This part closes the top of a welded sheet-steel column and carries a table deck above it. Positions are from the column's centre.
- Column: 100 (x) by 154 (y) outside, 2 mm walls, square end. The part is welded to it.
- A tray with a 2 mm floor lies on top, held by four M6 x 8 screws from above at (±28, ±52).
- Four tube posts, 10 mm outside, stand on the tray's floor at (±64, ±88) and carry the deck. An M5 screw passes up through each from below and must be reachable outside the column.
- Each post presses or pulls with up to 150 N. The tray's floor must not carry this.
- Cables rise through a rubber grommet made for a 36 mm hole, centred at (2, 0).
- 100 a year.

The posts stand outside the column's corners, so the plate has to reach out to them. I laser cut it from 5 mm S235, which welds readily to the column.

The body is 108 x 162 mm, a 4 mm ledge all round for an outside fillet weld. From each corner a 22 mm wide ear runs out to its post, with a 5.5 mm hole for the M5 screw. The post is about 18 mm beyond the column's corner: 150 N x 18 mm = 2.7 N m, and 22 x 5² / 6 = 92 mm³ gives 29 MPa. The tray's floor is only squeezed between post and ear.

The four M6 holes are tapped straight into the plate. The screws reach 6 mm below the tray's floor, so all 5 mm of thread are used and no nuts are needed inside a closed column. The 36 mm hole takes the grommet.

The part in OpenSCAD (millimetres):

```openscad
// Column head. It lies on the column's walls, and its ears carry the deck by four posts: the tray's floor takes no load.
// The column's centre lies at x = 34, y = 0 here, and the plate's underside on z = 0.

$fn = 96;

CLEAR_5 = 5.5;
COLUMN_X0 = -16;
COLUMN_X1 = 84;
COLUMN_W = 154;
COLUMN_BOLT_Y = 52;
HEAD_BOLT_X = [6, 62];
COLUMN_X = (COLUMN_X0 + COLUMN_X1) / 2;
COLUMN_HEAD_T = 5;
HEAD_LEDGE = 4;
HEAD_EAR_W = 22;
DECK_POSTS = [64, 88];  // the deck's inner posts, from the column's middle
COLUMN_CABLE = [36, 0];
COLUMN_CABLE_D = 36;
eps = 0.01;

function corners(x, y, about = [0, 0]) =
    [for (i = [-1, 1], j = [-1, 1]) about + [i * x, j * y]];

HEAD_BOLTS = [for (x = HEAD_BOLT_X, y = [-COLUMN_BOLT_Y, COLUMN_BOLT_Y]) [x, y]];
INNER_POSTS = corners(DECK_POSTS[0], DECK_POSTS[1], about = [COLUMN_X, 0]);

half = [(COLUMN_X1 - COLUMN_X0) / 2, COLUMN_W / 2];
EAR_ROOTS = corners(half[0] - HEAD_EAR_W / 2, half[1] - HEAD_EAR_W / 2, about = [COLUMN_X, 0]);

module hole(d, points, depth) {
    for (p = points)
        translate([p[0], p[1], -eps])
            cylinder(d = d, h = depth + 2 * eps);
}

module leg(a, b, width) {
    hull()
        for (p = [a, b])
            translate(p) circle(d = width);
}

module plan() {
    // inner corners between the ears and the plate, rounded
    offset(r = -6) offset(delta = 6) {
        translate([COLUMN_X, 0])
            square([for (h = half) 2 * (h + HEAD_LEDGE)], center = true);
        for (i = [0 : 3])
            leg(EAR_ROOTS[i], INNER_POSTS[i], HEAD_EAR_W);
    }
}

difference() {
    linear_extrude(COLUMN_HEAD_T) plan();
    hole(6, HEAD_BOLTS, COLUMN_HEAD_T);
    hole(CLEAR_5, INNER_POSTS, COLUMN_HEAD_T);
    hole(COLUMN_CABLE_D, [COLUMN_CABLE], COLUMN_HEAD_T);
}
```
